A hand exoskeleton's drive head rests on the back of the wearer's hand through this saddle, which carries about 25 N downward in use and 80 N if all four fingers are held shut. Measured from the midpoint between two M4 bolts on the head plate's flat underside, x toward the thumb and y toward the fingers, the bolts lie at x ±23.5 mm with their heads on the hand's side, an M2 nut and screw tip hang 2.8 mm down at y −24, the nearest knuckle is at y +20, and the plate is 84 mm wide from y −4 forward and 51 mm behind. The hand, in a cloth brace, lies about 9 mm below the plate under a 4 mm soft pad; it is flat for 48 mm, then falls away by 26 degrees round a 19 mm radius on the little-finger side and by 12 degrees round 40 mm on the thumb side; 40 are needed a year.

The saddle has one flat face and one face that follows the hand, so I print it in PETG on the flat face with the curves upward. Tooling would not pay at 40 a year.

With 4 mm of pad to come, the underside follows the hand at 4 mm distance, which makes its bends 23 and 44 mm in radius. The bar is 5.3 mm thick in the middle and thickens to about 9 mm at the little-finger edge and 7 mm at the thumb edge.

The front is 74 mm wide and 16 mm deep, to spread the load, and stops 8 mm short of the nearest knuckle. A 48 mm wide stem runs back under the plate.

The bolt heads are countersunk about 0.9 mm below the flat, so they cannot press through the pad. Three pockets, 3.3 mm deep, leave a 2 mm floor. The middle one is open at the rear and clears the M2 screw tip by 0.5 mm.

The part in FreeCAD (millimetres):

```python
"""Knuckle bar. The midpoint between the two bolts, on the plate's underside, lies at (0, 221, -4); z points away from the hand."""

import math

import FreeCAD as App
import Part
from FreeCAD import Vector

SIDES = (-1, 1)
M4_CLEAR = 4.5
M4_SINK = 9.2
BASE_T = 4
BOLT_X, BOLT_YS, LUG_R = 23.5, (221, 164, 129, 59.5, 27), 6
HEAD_Y = 217
BAR_T, BAR_BOLT_SINK, BAR_YS, BAR_HALF, BAR_CORNER = 5.3, 0.8, (196, 233), 37, 3
BAR_POCKET, BAR_POCKET_XS = (8, 32, 3.3), (-11, 0, 11)
PAD_T = 4
PAD_FLAT = 24
PAD_BENDS = {-1: (19, 26), 1: (40, 12)}  # radius and angle by which it follows the hand, on the little-finger side and on the thumb side
SEAM_Z = -30


def mirrored(half):
    """A symmetric outline from its right half."""
    return [*half, *((-x, y) for x, y in reversed(half))]


def bolts(*pairs):
    return [(s * BOLT_X, BOLT_YS[k]) for k in pairs for s in SIDES]


def pad_face(y, rise, leg):
    """The line across the hand at y that lies so far above the pad's underside: a flat, and at each side a bend and a straight leg."""
    z = -BASE_T - BAR_T - PAD_T
    edges = [Part.makeLine(Vector(-PAD_FLAT, y, z + rise), Vector(PAD_FLAT, y, z + rise))]
    ends = []
    for s, (radius, angle) in PAD_BENDS.items():
        a = math.radians(angle)
        r = radius + rise
        bend = [Vector(s * (PAD_FLAT + r * math.sin(a * t)), y, z - radius + r * math.cos(a * t)) for t in (0, 0.5, 1)]
        end = bend[-1] + Vector(s * leg * math.cos(a), 0, -leg * math.sin(a))
        edges += [Part.Arc(*bend).toShape(), Part.makeLine(bend[-1], end)]
        ends.append(end)
    return edges, ends


rear, front = BAR_YS
underside, (left, right) = pad_face(front, PAD_T, BAR_HALF - PAD_FLAT)
top = Part.makePolygon([left, Vector(left.x, front, -BASE_T), Vector(right.x, front, -BASE_T), right])
profile = Part.Wire(Part.sortEdges(underside + top.Edges)[0])
bar = Part.Face(profile).extrude(Vector(0, rear - front, 0))

points = [Vector(x, y, 0) for x, y in mirrored([(PAD_FLAT, rear), (PAD_FLAT, HEAD_Y - BAR_CORNER), (BOLT_X + LUG_R, HEAD_Y), (BAR_HALF, HEAD_Y), (BAR_HALF, front)])]
outline = Part.Face(Part.makePolygon(points + points[:1])).extrude(Vector(0, 0, SEAM_Z))
corners = [
    e for e in outline.Edges
    if abs(e.CenterOfMass.z - SEAM_Z / 2) < 1e-4
    and (abs(abs(e.CenterOfMass.x) - BAR_HALF) < 1e-4 or abs(e.CenterOfMass.y - rear) < 1e-4)
]
bar = bar.common(outline.makeFillet(BAR_CORNER, corners))

for x in BAR_POCKET_XS:  # the middle pocket is open at the rear, for the M2 nut and screw tip under the plate
    corner = Vector(x - BAR_POCKET[0] / 2, rear + 2 * bool(x), -BASE_T - BAR_POCKET[2])
    bar = bar.cut(Part.makeBox(*BAR_POCKET, corner))

for x, y in bolts(0):
    seat = Vector(x, y, BAR_BOLT_SINK - BASE_T - BAR_T)
    bar = bar.cut(Part.makeCylinder(M4_CLEAR / 2, BAR_T, seat))
    bar = bar.cut(Part.makeCone(M4_SINK / 2, 0, M4_SINK / 2, seat))
    bar = bar.cut(Part.makeCylinder(M4_SINK / 2, BAR_T, seat - Vector(0, 0, BAR_T)))

result = bar
Part.show(result)
```
